Each side of a vacuum gate valve needs a port that bolts to the customer's line. One design must serve both sides.
- Outer face: mates with a standard CF63 flange, 114 mm outside, with eight M8 on a 92.2 mm circle and the usual copper gasket. The studs enter 18 mm.
- Clear bore: 63.5 mm.
- Inner end: passes through an 80.1 mm hole in the body's flat wall, which is 3 mm thick, and ends level with the wall's inside.
- On the front port, the gate's rubber ring, 71 mm outside, seals on this inner end.
- On the rear port, four wheels press on it with 322 N each. They stand 11 mm either side of the bore's centre, and 29 to 37.5 mm out from it.
- The body is 28 mm thick, and the finished valve may measure 75 mm from face to face.
- 10⁻¹⁰ mbar, baked at 180 °C, leak tested with helium.
- 800 a year.

One turned piece in 304 does three jobs: CF63 joint, gate seat and wheel track. An 80 mm spigot, 3 mm long, fills the hole in the body wall. Its end is a flat ring 8.25 mm wide round the bore, which holds both the rubber ring's contact and most of each wheel's width.

The knife edge stands on 77.2 mm diameter, 0.65 mm below the face, so the flange can be laid down without damaging it. Two grooves 1.5 mm wide run from the gasket recess to the rim and let helium reach the joint.

The M8 holes go right through. Their inner edges lie at 42.1 mm radius, outside the spigot's 40 mm, so they never meet the vacuum. A thickness of 19 mm takes the 18 mm of stud and keeps it off the body. Two flanges and the body make 66 mm.

Knife edge and spigot end are finish-turned after welding, which cuts the distortion away. The seat is then lapped to Ra 0.4.

CAD program (FreeCAD, mm):

```python
"""Port flange."""

from math import radians, tan

import FreeCAD as App
import Part
from FreeCAD import Vector

FLANGE_D, FLANGE_T, PORT_D, FLANGE_CHAMFER = 114, 19, 63.5, 0.8
STUD_CIRCLE, STUDS, STUD_D, STUD_SINK = 92.2, 8, 8, 8.8
RECESS_D, RECESS_DEPTH, KNIFE_D, KNIFE_DEPTH, KNIFE_FLANK, KNIFE_BACK = 82.5, 1.2, 77.2, 0.65, 20, 0.3
LEAK_W = 1.5  # helium test grooves
SEAT_D = 80
KNIFE = [(KNIFE_D - 2 * KNIFE_BACK, -RECESS_DEPTH), (KNIFE_D, -KNIFE_DEPTH),
         (RECESS_D, -KNIFE_DEPTH - (RECESS_D - KNIFE_D) / 2 * tan(radians(KNIFE_FLANK)))]
WALL = 3


def turned(*points):
    """A turned piece, from diameters and heights."""
    corners = [Vector(d / 2, 0, z) for d, z in points]
    face = Part.Face(Part.makePolygon(corners + corners[:1]))
    return face.revolve(Vector(0, 0, 0), Vector(0, 0, 1), 360)


flange = turned(
    (PORT_D, -RECESS_DEPTH), *KNIFE, (RECESS_D, 0),
    (FLANGE_D - 2 * FLANGE_CHAMFER, 0), (FLANGE_D, -FLANGE_CHAMFER),
    (FLANGE_D, FLANGE_CHAMFER - FLANGE_T), (FLANGE_D - 2 * FLANGE_CHAMFER, -FLANGE_T),
    (SEAT_D, -FLANGE_T), (SEAT_D, -FLANGE_T - WALL), (PORT_D, -FLANGE_T - WALL))

stud_hole = turned(
    (0, 0), (STUD_SINK, 0), (STUD_D, -(STUD_SINK - STUD_D) / 2),
    (STUD_D, -FLANGE_T - WALL), (0, -FLANGE_T - WALL))
stud_hole.translate(Vector(STUD_CIRCLE / 2, 0, 0))
for i in range(STUDS):
    angle = (i + 0.5) * 360 / STUDS
    flange = flange.cut(stud_hole.rotated(Vector(0, 0, 0), Vector(0, 0, 1), angle))

grooves = Part.makeBox(FLANGE_D, LEAK_W, RECESS_DEPTH, Vector(-FLANGE_D / 2, -LEAK_W / 2, -RECESS_DEPTH))
grooves = grooves.cut(Part.makeCylinder(RECESS_D / 2, RECESS_DEPTH, Vector(0, 0, -RECESS_DEPTH)))
flange = flange.cut(grooves)

result = flange.removeSplitter()
Part.show(result)
```
